A pool skimmer rides on two foam-filled floats with a debris tray between them. Design the starboard float's shell. Millimetres: x outboard from amidships, y aft, z up from the ground.
- Deck rim above, z 119, its edge a smooth curve through (125,−274), (172,−269), (200,−265), (221,−252), (233,−233), (238,−205), (240,−140), (242,−50), (241,35), (239,110), (237,170), (235,215), (227,243), (207,262), (175,271), (125,276). Screws, all 2.9 mm: (230.5,−140), (231.5,−50), (231,40), (229.5,130); bumpers (189,−260.5), (225,−228), (227.5,209), (181,262.5). Deck bosses, 6.2 across, locate it and take two more screws at (160,−259), (160,263).
- Wheel supports already hang inside: shafts at z 99, y −190 and 218; plates 51 wide at x 151–154, noses pointing inboard. Behind the stern plate a motor can, 43 across about z 106, reaches x 210. The shell comes from below.
- Tray enters from the bow: flange top z 54, 2.2 thick, with 2.2 humps; edge x 154.5; shut at y 96. Its spring catch must click near y −154, z 58.
- Tray's screen, hinged at y 73.5, z 49.5, has side pegs 38 from the hinge, 10.5 off its plane, to x 147.5; shutting must raise it to 84°.
- Water inside must drain. 30,000 a year.

The tray needs a track, a latch and something to lift its screen, and all three can be ribs on the tunnel wall, so the shell is one ASA injection moulding with 2.5 mm walls.

The channel is 4.8 mm high for 4.4 mm of flange and hump, which leaves 0.4 mm of play. Its mouth drops 10 mm, so the tray finds its way in, and its closed end at y 96 is the stop. A nose above the channel holds the catch. A ramp climbs to z 84.8 for the screen's peg, and a leaning rib up to z 110 supports the raised screen and closes the gap beside it.

Round cheeks make room for the supports' plates. Each has a notch 48 mm wide, open at the top, so that the shell can rise past the noses. The forefoot sweeps up at 101 mm radius. Three feet carry this side ashore; the first and last have 5 mm drain holes. These open in the feet's soles, where a flat floor alone would shut them and keep water inside ashore, so a groove 3 mm wide and 1 mm deep runs right across each of these two soles and lets it out. Collars on the flange take the two locating bosses.

The part in FreeCAD (millimetres):

```python
"""Starboard hull. It is drawn to port, with x outboard, and mirrored at the end, so the finished shell lies at negative x."""

import math
import FreeCAD as App
import Part
from FreeCAD import Vector

WALL = 2.5
DRAFT = 1.5
RIB_DRAFT = 0.6
GAP = 0.3  # between neighbouring mouldings
TINY, SMALL, LARGE = 2.2, 2.9, 4.2  # ISO 7049 thread-forming screws, A4
CLEAR = {TINY: 2.5, SMALL: 3.3, LARGE: 4.6}
BOSS = {TINY: 4.8, SMALL: 6.2, LARGE: 8.4}
KEEL_Z = 1.5
RIM_Z = 119  # where the deck meets the floats
AXLE_Z = 99
BOW_Y, STERN_Y = -190, 218
DECK_STATIONS = [
    ((0, -281), (0, -278, 139), (0, -220, None), (0, -205, 0)),
    ((65, -279), (65, -276, 139), (58, -220, None), (55, -205, 0)),
    ((125, -274), (124, -271, 138), (112, -220, None), (105, -205, 0)),
    ((172, -269), (171, -266, 137), (145, -220, None), (137, -205, 0)),
    ((200, -265), (197, -261, 137), (162, -217, None), (152, -204, 0)),
    ((221, -252), (213, -251, 137), (174, -209, None), (162, -199, 0)),
    ((233, -233), (221, -233, 138), (180, -197, 162), (168, -189, 0)),
    ((238, -205), (224, -205, 140), (182, -178, 164), (169, -172, 1)),
    ((240, -140), (226, -140, 143), (184, -125, 170), (169, -120, 3)),
    ((242, -50), (225, -50, 150), (187, -50, 176), (169, -50, 5)),
    ((241, 35), (217, 35, 161), (192, 32, 179), (169, 30, 5)),
    ((239, 110), (214, 108, 162), (199, 105, 176), (169, 90, 3)),
    ((237, 170), (221, 166, 151), (207, 160, 171), (169, 128, 1)),
    ((235, 215), (224, 208, 144), (213, 201, 166), (168, 146, 0)),
    ((227, 243), (218, 236, 140), (206, 226, 162), (165, 159, 0)),
    ((207, 262), (200, 255, 139), (189, 240, 159), (157, 168, 0)),
    ((175, 271), (170, 265, 139), (161, 246, 158), (143, 172, 0)),
    ((125, 276), (122, 270, 139), (116, 250, 158), (110, 174, 0)),
    ((65, 280), (64, 274, 139), (61, 253, 159), (60, 175, 0)),
    ((0, 281), (0, 275, 139), (0, 254, 159), (0, 176, 0)),
]
BUMPER_SCREWS = {"bow": [(189, -260.5), (225, -228)], "stern": [(227.5, 209), (181, 262.5)]}
HULL_IN, HULL_OUT, HULL_STERN = 153.5, 221, 254
QUARTER_R = 42
HULL_PLAN = [(HULL_IN, HULL_STERN, 11), (HULL_IN, -198, 80), (170, -250, 12), (HULL_OUT, -253, 28), (HULL_OUT, HULL_STERN, QUARTER_R)]
BILGE_R = 8
FOREFOOT_Y, FOREFOOT_R = -153, 101
STEP, STEP_Z, STEP_H = 2, 46, 10  # the topsides stand out above a sloping band
STEP_SWEEP = [(-2, -160, 34, 60), (4, -50, 64, 40)]  # out from the side; y and z of the band's corner; its radius
STEP_RAKE = 0.8
CHEEK_X, CHEEK_R = 147, 33.5  # round bosses at the wheels
NOTCH_W, NOTCH_Z = 48, 82  # for the nose of a wheel's support
HULL_SCREWS = [(230.5, -140), (231.5, -50), (231, 40), (229.5, 130)]
HULL_PILOTS = [(160, -259), (160, 263)]  # screws whose bosses also locate the float
FEET = [(176, -143), (186, 30), (186, 205)]
FOOT_D, DRAIN_D = 9, 5
SOLE_GROOVE_W, SOLE_GROOVE_H = 3, 1  # across each drained foot, so that a flat floor doesn't shut its hole
RAIL_X, RAIL_Y, RAIL_T, RAIL_PLAY = 149, (-156, 96), 2.2, 0.3  # the level part of the tray's rail
RAIL_MOUTH = [(-190, -10), (-170, -6.7)]  # y and drop of its flared front end
ROOF_RAIL_Y, RAIL_FLARE = (-143, -126), 4  # the upper rail flares upward between these
NOSE_Y, NOSE_Z = (-166, -159, -153.7), 57.8  # lead-in, land and the edge behind which the tray's catch clicks and stays pressed
RAMP_X, RAMP_Y, RAMP_Z = 143.5, (0, 57, 62), 84.8  # foot, top and end of the ramp that raises the screen
JAMB_X, JAMB_Z = 139, 110  # the rib on which the raised screen leans, and which closes the tunnel beside it
TRAY_RIM_Z = 54
GLIDE_H = 2.2
TRAY_WALL = 2.2
HINGE_Y = 73.5
HINGE_Z = 49.5
SCREEN_UP = 84
SCREEN_T = 2.6


def slope(degrees):
    return math.tan(math.radians(degrees))


def walk(corners):
    """Each corner's point and radius, and the directions of the sides before and after it."""
    points = [Vector(x, y, 0) for x, y, _ in corners]
    sides = [(b - a).normalize() for a, b in zip(points, points[1:] + points[:1])]
    return list(zip(points, [r for _, _, r in corners], sides[-1:] + sides[:-1], sides))


def grown(corners, grow):
    """Corners (x, y, radius) with the sides between them moved out by grow."""
    points = [Vector(x, y, 0) for x, y, _ in corners]
    way = math.copysign(1, sum(a.cross(b).z for a, b in zip(points, points[1:] + points[:1])))
    moved = []
    for point, r, before, after in walk(corners):
        corner = point + (before + after).cross(Vector(0, 0, way)) * (grow / (1 + before.dot(after)))
        if before.cross(after).z * way < 0:
            r -= grow  # an inner corner rounds off as the sides draw in
        elif r:
            r += grow
        moved.append((corner.x, corner.y, r))
    return moved


def bends(corners):
    """The start, middle, end and centre of the arc at each corner."""
    found = []
    for point, r, before, after in walk(corners):
        half = before.getAngle(after) / 2
        inward = (after - before).normalize()
        centre = point + inward * (r / math.cos(half))
        reach = r * math.tan(half)
        found.append((point - before * reach, centre - inward * r, point + after * reach, centre))
    return found


def outline(corners):
    """A face through corners (x, y, radius)."""
    arcs = bends(corners)
    edges = []
    for (_, _, r), (start, middle, end, _), following in zip(corners, arcs, arcs[1:] + arcs[:1]):
        if r:
            edges.append(Part.Arc(start, middle, end).toShape())
        edges.append(Part.LineSegment(end, following[0]).toShape())
    return Part.Face(Part.Wire(edges))


def oblong(x0, x1, y0, y1, r=0):
    return [(x0, y0, r), (x1, y0, r), (x1, y1, r), (x0, y1, r)]


def raised(corners, base, height, draft=DRAFT):
    """The outline drawn up from the height or placement base, narrowing by the draft."""
    if not isinstance(base, App.Placement):
        base = App.Placement(Vector(0, 0, base), App.Rotation())
    up = Vector(0, 0, height)
    if draft:
        narrowed = grown(corners, -abs(height) * slope(draft))
        faces = [outline(corners), outline(narrowed).translated(up)]
        low = bends(corners)
        high = [[point + up for point in bend] for bend in bends(narrowed)]
        for k, (_, _, r) in enumerate(narrowed):
            start, _, end, centre = high[k]
            faces.append(Part.Face(Part.makePolygon([low[k - 1][2], low[k][0], start, high[k - 1][2], low[k - 1][2]])))
            if r:
                a, b = start - centre, end - centre
                side = Part.LineSegment(low[k][0], start).toShape()
                faces.append(side.revolve(centre, a.cross(b), math.degrees(a.getAngle(b))))
        solid = Part.makeSolid(Part.makeShell(faces))
    else:
        solid = outline(corners).extrude(up)
    return solid.transformed(base.toMatrix())


def sunk(corners, top, depth, draft=DRAFT):
    """The outline drawn down from the height or placement top, narrowing by the draft."""
    return raised(corners, top, -depth, draft)


def peg(x, y, z, d, height, draft=RIB_DRAFT):
    """A round post or core pin, d across at z; it runs up or down by height and narrows by the draft."""
    end = d / 2 - abs(height) * slope(draft)
    return Part.makeCone(d / 2, end, abs(height), Vector(x, y, z), Vector(0, 0, math.copysign(1, height)))


def rim(z):
    """The port half of the deck's edge in plan, at height z, as a face."""
    half = [Vector(*station[0], z) for station in DECK_STATIONS]
    steps = [(math.dist(a[0], b[0]) + math.dist(a[3][:2], b[3][:2])) / 2 for a, b in zip(DECK_STATIONS, DECK_STATIONS[1:])]
    side = Part.BSplineCurve()
    side.interpolate(
        Points=half,
        Parameters=[float(sum(steps[:k])) for k in range(len(half))],
        InitialTangent=Vector(half[1].x / steps[0], 0, 0),
        FinalTangent=Vector(-half[-2].x / steps[-1], 0, 0),
    )
    return Part.Face(Part.Wire([side.toShape(), Part.LineSegment(half[-1], half[0]).toShape()]))


RIM_SCREWS = HULL_SCREWS + BUMPER_SCREWS["bow"] + BUMPER_SCREWS["stern"]
HULL_TOP = RIM_Z + 1  # bodies run a little past the rim, and are cut there


def beside(x, y, z, lean):
    """A placement that faces outboard, with y and z as its axes and its top leaning out."""
    return App.Placement(Vector(x, y, z), App.Rotation(Vector(0, 1, 0), lean) * App.Rotation(Vector(1, 1, 1), 120))


def float_body(inset):
    """A float without its fittings: drafted sides, a forefoot that sweeps up, round bilges."""
    r = FOREFOOT_R - inset
    low, high = KEEL_Z + inset, HULL_TOP + 5
    profile = [(FOREFOOT_Y - r, low, r), (300, low, 0), (300, high, 0), (FOREFOOT_Y - r, high, 0)]
    body = sunk(grown(HULL_PLAN, -inset), HULL_TOP, HULL_TOP)
    body = body.common(raised(profile, beside(0, 0, 0, 0), 300, 0)).Solids[0]
    # all round the bottom and the forefoot, but not the line where these two meet
    bilges = [e for e in body.Edges if e.BoundBox.ZMax < RIM_Z and abs(e.CenterOfMass.y - FOREFOOT_Y) > 0.1]
    return body.makeFillet(BILGE_R - inset, bilges)


def topsides(inset):
    """What stands out above the band that runs along the side and round the stern."""
    plan = [(HULL_IN + 3, HULL_STERN + STEP, 14), (HULL_IN + 3, -180, 0), (HULL_OUT + STEP, -180, 0), (HULL_OUT + STEP, HULL_STERN + STEP, QUARTER_R + STEP)]
    levels = [(STEP_Z - 2, -1.2 * STEP), (STEP_Z + STEP_H, 0), (HULL_TOP, 0)]
    sweeps = []
    for out, y, z, r in STEP_SWEEP:
        profile = [(y, z, r), (300, z, 0), (300, 150, 0), (y - STEP_RAKE * (150 - z), 150, 0)]
        plane = beside(HULL_OUT - HULL_TOP * slope(DRAFT) + out - inset, 0, 0, DRAFT)
        sweeps.append(outline(profile).transformed(plane.toMatrix()))
    sweep = Part.makeLoft([face.OuterWire for face in sweeps], True, True)
    sweep = sweep.fuse(sweeps[0].extrude(Vector(-80, 0, 0)))
    sections = [outline(grown(plan, out - inset - (HULL_TOP - z) * slope(DRAFT))).translated(Vector(0, 0, z)) for z, out in levels]
    body = Part.makeLoft([face.OuterWire for face in sections], True, True)
    return body.common(sweep)


def cheek(y, inset):
    """The round boss on the tunnel's wall that makes room for the plate of a wheel's support."""
    r = CHEEK_R - inset
    lean = math.radians(DRAFT)
    half = r / math.cos(lean) + 30 * math.tan(lean)
    corners = [(0, -r / math.sin(lean), r), (half, 30, 0), (-half, 30, 0)]  # the sides would meet far below the arc
    plane = beside(CHEEK_X + inset + (RIM_Z - AXLE_Z) * slope(DRAFT), y, AXLE_Z, -DRAFT)
    return sunk(corners, plane * App.Placement(Vector(0, 0, 24), App.Rotation()), 24, DRAFT + 1)


def hull_form(inset):
    return float_body(inset).multiFuse([topsides(inset), cheek(BOW_Y, inset), cheek(STERN_Y, inset)]).removeSplitter()


def ledge(corners, x=RAIL_X, r=0):
    """A rib (y, z) on the tunnel's wall that stands out to x, drafted toward the tunnel; its corners have the radius r."""
    return sunk([(y, z, r) for y, z in corners], beside(HULL_IN + 3, 0, 0, 0), HULL_IN + 3 - x, RIB_DRAFT)


def lifted(line, by):
    """The far side of a rib that follows a line (y, z), back to its start."""
    return [(y, z + by) for y, z in reversed(line)]


def rails():
    """The channel for the tray's flange, flared at its mouth and closed behind; the catch's nose; the screen's ramp and jamb"""
    (front, back), low, high = RAIL_Y, TRAY_RIM_Z - TRAY_WALL - 0.1, TRAY_RIM_Z + GLIDE_H + RAIL_PLAY
    floor = [*((y, low + drop) for y, drop in RAIL_MOUTH), (front, low)]
    roof = [(ROOF_RAIL_Y[1], high), (ROOF_RAIL_Y[0], high + RAIL_FLARE)]
    channel = [*floor, (back, low), (back, high), *roof, *lifted(roof, RAIL_T), (back + RAIL_T, high + RAIL_T), (back + RAIL_T, low - RAIL_T), *lifted(floor, -RAIL_T)]
    nose = list(zip(NOSE_Y, (NOSE_Z + RAIL_FLARE, NOSE_Z, NOSE_Z)))
    foot, top, end = RAMP_Y
    ramp = [(foot, high + 0.1), (foot, high + 1.1), (top, RAMP_Z), (end, RAMP_Z), (end, RAMP_Z - RAIL_T), (top + 0.5, RAMP_Z - RAIL_T), (foot + 3, high + 0.1)]
    lean = slope(90 - SCREEN_UP)
    face = [(HINGE_Y + SCREEN_T / 2 + 0.1 + (z - HINGE_Z) * lean, z) for z in (high + 0.1, JAMB_Z)]
    jamb = [*face, *((y + RAIL_T, z) for y, z in reversed(face))]
    return [ledge(channel), ledge(nose + lifted(nose, RAIL_T), r=0.6), ledge(ramp, RAMP_X), ledge(jamb, JAMB_X)]


def make_port_hull():
    inboard = [(141, -300, 0), (260, -300, 0), (260, 300, 0), (HULL_IN + 0.5, 300, 0), (HULL_IN + 0.5, -205, 0), (163, -234, 0), (141, -238, 0)]
    flange = rim(RIM_Z - WALL).extrude(Vector(0, 0, WALL)).common(raised(inboard, RIM_Z - 5, 10, 0))

    hull = hull_form(0).cut(Part.makeBox(200, 700, 50, Vector(100, -350, RIM_Z)))
    feet = [peg(x, y, KEEL_Z, FOOT_D, -KEEL_Z, 30) for x, y in FEET]
    hull = hull.multiFuse([flange, *rails(), *feet]).removeSplitter()
    hull = hull.cut(hull_form(WALL))

    # collars that take the deck's bosses
    hull = hull.multiFuse([peg(x, y, RIM_Z, BOSS[SMALL] + 3.6, 2, 5) for x, y in HULL_PILOTS]).removeSplitter()
    cuts = [peg(x, y, RIM_Z, BOSS[SMALL] + GAP, 2, -8) for x, y in HULL_PILOTS]
    for x, y in RIM_SCREWS + HULL_PILOTS:
        cuts.append(Part.makeCylinder(CLEAR[SMALL] / 2, WALL, Vector(x, y, RIM_Z - WALL)))
    for x, y in FEET[::2]:
        cuts.append(peg(x, y, 0, DRAIN_D, 5, 2))
        cuts.append(raised(oblong(x - FOOT_D / 2, x + FOOT_D / 2, y - SOLE_GROOVE_W / 2, y + SOLE_GROOVE_W / 2), 0, SOLE_GROOVE_H))
    for y in (BOW_Y, STERN_Y):
        notch = [(-NOTCH_W / 2, NOTCH_Z, 4), (NOTCH_W / 2, NOTCH_Z, 4), (NOTCH_W / 2 + 1, RIM_Z + 1, 0), (-NOTCH_W / 2 - 1, RIM_Z + 1, 0)]
        cuts.append(raised(notch, beside(CHEEK_X - 1, y, 0, 0), 6, 0))
    for tool in cuts:
        hull = hull.cut(tool)
    return hull.removeSplitter()


port_piece = make_port_hull()

result = port_piece.mirror(Vector(0, 0, 0), Vector(1, 0, 0))
Part.show(result)
```
